As a robot's arm rises, its gripper has to stay level. A link beside the arm does this by forming a parallelogram with it; that link is your part.

Datum: the link's fixed pivot. The moving pivot is 52 mm away, the same as on the arm. Both pivots are shoulder screws with a 3.97 mm shank, 4.5 mm long, and a 6 mm head. The link swings from 23° below level to 67° above. In the same plane stands a fixed round boss, 8 mm across, with its axis 12.5 mm above the datum and 2.5 mm behind it, away from the gripper.

The beam hangs 19.2 mm out from the gripper's own pivot. With 3 N on it, the link is pressed endways with up to 8 N. Any slack in the pivots tilts the beam. It runs dry, indoors. Ten are needed each year.

What matters here is the distance between the eyes: if it differs from the arm's 52 mm, the beam tilts as it rises. The outline is laser-cut from 4 mm acetal, and both 4 mm eyes are then reamed in one jig. Acetal runs dry on the steel shanks, so no bushes are needed. On a 4.5 mm shank, 4 mm of thickness leaves 0.5 mm of end play.

The eyes are 8 mm across, with a 5 mm waist between them. With the link at 67°, the fixed boss stands 7.2 mm from the link's centre line. The boss takes 4 mm of that and half the waist 2.5 mm, which leaves 0.7 mm. A straight 8 mm strip would hit it. Fillets of 4 mm join waist and eyes, and end before the place where the boss comes near.

As a strut, the waist buckles at about π² × 2800 × 26.7 / 52² = 270 N, far above 8 N.

The part in FreeCAD (millimetres):

```python
"""Levelling link."""

import math

import FreeCAD as App
import Part
from FreeCAD import Vector

ARM_L = 52
LINK_T = 4
PIVOT_D = 4
PIVOT_BOSS_D = 8
LEVEL_WAIST = 5

boss_r = PIVOT_BOSS_D / 2
waist_y = LEVEL_WAIST / 2

# Fillets of radius PIVOT_D, tangent to the boss and to the waist
fillet_y = waist_y + PIVOT_D
fillet_x = math.sqrt((boss_r + PIVOT_D) ** 2 - fillet_y ** 2)
half_angle = math.atan2(fillet_x, fillet_y) / 2

boss_x = fillet_x * boss_r / (boss_r + PIVOT_D)
boss_y = fillet_y * boss_r / (boss_r + PIVOT_D)
mid_x = fillet_x - PIVOT_D * math.sin(half_angle)
mid_y = fillet_y - PIVOT_D * math.cos(half_angle)


def arc(a, b, c):
    """An arc in the XY plane from a through b to c."""
    return Part.Arc(Vector(*a), Vector(*b), Vector(*c)).toShape()


outline = Part.Wire([
    arc((boss_x, boss_y), (-boss_r, 0), (boss_x, -boss_y)),
    arc((boss_x, -boss_y), (mid_x, -mid_y), (fillet_x, -waist_y)),
    Part.LineSegment(Vector(fillet_x, -waist_y, 0),
                     Vector(ARM_L - fillet_x, -waist_y, 0)).toShape(),
    arc((ARM_L - fillet_x, -waist_y), (ARM_L - mid_x, -mid_y), (ARM_L - boss_x, -boss_y)),
    arc((ARM_L - boss_x, -boss_y), (ARM_L + boss_r, 0), (ARM_L - boss_x, boss_y)),
    arc((ARM_L - boss_x, boss_y), (ARM_L - mid_x, mid_y), (ARM_L - fillet_x, waist_y)),
    Part.LineSegment(Vector(ARM_L - fillet_x, waist_y, 0),
                     Vector(fillet_x, waist_y, 0)).toShape(),
    arc((fillet_x, waist_y), (mid_x, mid_y), (boss_x, boss_y)),
])
link = Part.Face(outline).extrude(Vector(0, 0, LINK_T))

for x in (0, ARM_L):
    link = link.cut(Part.makeCylinder(PIVOT_D / 2, LINK_T + 2, Vector(x, 0, -1)))

result = link
Part.show(result)
```
